Design the lid that closes the encoder chamber at the rear of a servo motor and comes off for service. From the chamber's rear face, on the axis: the mouth is a 103.7 mm round with shallow bays at the top, bottom and sides, and two flats 50.1 mm from the axis at 54 and 126 degrees, and M4 threads stand at (±32.6, 45.8) and (±52, -27.5). A 1.5 mm O-ring lies in a groove 1.15 mm deep round the mouth and must stay pressed all the way, also along the bottom, where the screws are 104 mm apart. Inside, the encoder ends 3.2 mm short of the face and is 50 mm wide; the room round it is free for 8 mm, out to 50 mm from the axis, and beyond that for 3 mm, where two screw bosses end. Outside, the lid ends flush with the housing, whose end face reaches 57.1 mm to each side of the axis, 58.2 mm up and 58.4 mm down, and draws in at the corners. The chamber reaches about 116 °C, and the yearly need is 6,000.

The O-ring is the difficulty: four screws must press it evenly over a 104 mm gap. A flat plate thick enough for that would be heavy, so I cast a 2 mm plate in A380 and stiffen it by shape. A ring rib, 94 mm inside, 2.3 mm thick and 7.5 mm high, stands into the free room round the encoder, close to the seal line. A hollow boss 4.5 mm high stiffens the middle and leaves more air behind the encoder.

A pilot 2.5 mm high follows the mouth's round and its two flats, at least 0.25 mm clear, so the lid finds its place before the screws go in. The O-ring is squeezed by 0.35 mm, nearly a quarter of its cord. Only the sealing land is milled and the four 4.5 mm holes are drilled.

The model, in build123d:

```python
"""Cover."""

from functools import cache
from math import acos, cos, radians, sin, tan
from build123d import *

HALF = 59                       # half the square of flange and housing
LEAD_IN = 0.5
TOP_HALF = 37
RIB_TOP = 36.5
CHANNEL = 82
REAR_SIDE, REAR_DRAFT = 57.1, 0.6    # half width at the cover; what the other faces lose on the way
LEDGE, FOOT, LEDGE_END, SKIRT_END = 25.5, 23.5, 21.5, 31.5
WAIST, KNEE, HEEL = (51.3, 52.3), (35.5, 34.2), (52.3, 52.4)  # the round body between the ledges: at the band, and at the cover
REAR_VEE, REAR_VEE_HALF, REAR_VEE_DEPTH = 17.7, 3.4, 1.5
PAD = 58.2
PAD_R = 1.5
CHAMBER_D = 103.7
CHAMBER_FLAT, FLAT_ANGLES, FLAT_R = 50.1, (54, 126), 20  # room for the upper cover screws
COVER_T, DOME_H, DOME_TOP_D, DOME_FOOT_D = 2, 4.5, 66, 74
COVER_SCREWS = [(side * x, y) for x, y in ((32.6, 45.8), (52, -27.5)) for side in (1, -1)]
COVER_PILOT_H = 2.5
COVER_PLAY = 0.6
COVER_RIB_BORE, COVER_RIB_T, COVER_RIB_H = 94, 2.3, 7.5  # the ring that keeps the cover down on its O-ring between the screws
CLEAR = {3: 3.4, 4: 4.5, 5: 5.5}


def polar(r, angle, across=0):
    """The point r out along a ray, and across to its left."""
    a = radians(angle)
    return r * cos(a) - across * sin(a), r * sin(a) + across * cos(a)


def corners(points):
    """For each corner (x, y, radius) of a closed outline: where its arc starts, passes and ends."""
    out = []
    for before, here, after in zip([points[-1], *points], points, [*points[1:], points[0]]):
        p, radius = Vector(*here[:2]), here[2] if len(here) > 2 else 0
        u, v = (Vector(*before[:2]) - p).normalized(), (Vector(*after[:2]) - p).normalized()
        half = acos(max(-1, min(1, u.dot(v)))) / 2
        out.append((p + u * (radius / tan(half)), p + (u + v).normalized() * (radius / sin(half) - radius), p + v * (radius / tan(half))) if radius else (p,))
    return out


def outline(points):
    """A face from corners (x, y) or (x, y, radius)."""
    arcs, edges = corners(points), []
    for arc, following in zip(arcs, [*arcs[1:], arcs[0]]):
        if len(arc) == 3:
            edges.append(Edge.make_three_point_arc(*arc))
        edges.append(Edge.make_line(arc[-1], following[0]))
    face = Face(Wire(edges))
    return face if face.normal_at().Z > 0 else -face


def turned(points, mode=Mode.ADD):
    """Revolves corners (r, z) or (r, z, radius) about z."""
    return revolve(Plane.XZ * outline(points), Axis.Z, mode=mode)


def both_sides(points):
    """An outline from its half at +x."""
    return [*points, *[(-p[0], *p[1:]) for p in reversed(points)]]


def shallow_vee(side, depth):
    half = REAR_VEE_HALF * depth / REAR_VEE_DEPTH
    return [(side, REAR_VEE - half), (side - depth, REAR_VEE), (side, REAR_VEE + half)]


def rear_section(t, grooves=True):
    """The outline of the rear housing, which tapers from a band at its front end: t is 0 at the band and 1 at the cover."""
    def mix(a, b):
        return a + (b - a) * t
    side, loss = mix(HALF, REAR_SIDE), mix(0, REAR_DRAFT)
    ledge, skirt, top, floor = mix(LEDGE, LEDGE_END), mix(RIB_TOP, SKIRT_END), TOP_HALF - loss, CHANNEL - 1.4 * loss
    foot, waist = mix(FOOT, LEDGE_END), mix(*WAIST)
    knee = (floor - mix(*KNEE), mix(*KNEE))
    vee = shallow_vee(side, mix(REAR_VEE_DEPTH, 0.1)) if grooves else []
    return both_sides([
        (foot, loss - HALF, 2.5), (foot, -mix(*HEEL), 2), (knee[1], -knee[0], 18), (floor - skirt, -skirt, 4), (side, -skirt, mix(1, 3)),
        *[(x, -y) for x, y in reversed(vee)], *vee,
        (side, ledge, 1.5), (waist, ledge, 2), (*knee, 30), (top, floor - top, 2), (top, HALF - loss, PAD_R)])


def chamber_round(grow):
    """The round of the encoder's chamber, with two flats, or a line beside it"""
    with BuildSketch() as inside:
        Circle(CHAMBER_D / 2 - FLAT_R)
        with Locations(*[Pos(*polar(CHAMBER_FLAT - FLAT_R, a)) * Rot(0, 0, a) for a in FLAT_ANGLES]):
            Rectangle(FLAT_R, CHAMBER_D / 2, align=(Align.MIN, Align.CENTER), mode=Mode.SUBTRACT)
        offset(amount=FLAT_R + grow)
    return inside.face()


def cover_outline():
    return [(p[0], min(p[1], PAD), *p[2:]) for p in rear_section(1, grooves=False)]


def cover_blank(stock=0):
    """The cover before it is drilled; stock lies on its sealing land."""
    top, foot, crown = DOME_TOP_D / 2, DOME_FOOT_D / 2, -COVER_T - DOME_H
    pilot, inner = chamber_round(-COVER_PLAY / 2), COVER_RIB_BORE / 2
    with BuildPart() as cover:
        extrude(Plane.XY.offset(stock) * outline(cover_outline()), -COVER_T - stock)
        fillet(cover.edges().group_by(Axis.Z)[0], 0.8)
        turned([(0, 0), (foot + 4, 0), (foot + 4, -COVER_T), (foot, -COVER_T, 3), (top, crown, 6), (0, crown)])
        extrude(pilot, COVER_PILOT_H)
        chamfer(cover.edges().group_by(Axis.Z)[-1], LEAD_IN)
        turned([(0, 0), (inner + COVER_RIB_T, 0), (inner + COVER_RIB_T - 0.25, COVER_RIB_H, 0.5), (0, COVER_RIB_H)])
        turned([(0, COVER_RIB_H), (inner + 0.3, COVER_RIB_H), (inner, 0, 0.8), (foot - 0.9, 0, 5), (top - 0.9, -DOME_H, 4), (0, -DOME_H)], Mode.SUBTRACT)
    return cover.part


@cache
def make_cover():
    blank = cover_blank()
    with BuildPart() as cover:
        add(blank)
        with Locations(*COVER_SCREWS):
            Hole(CLEAR[4] / 2)
    return cover.part


result = make_cover()
```
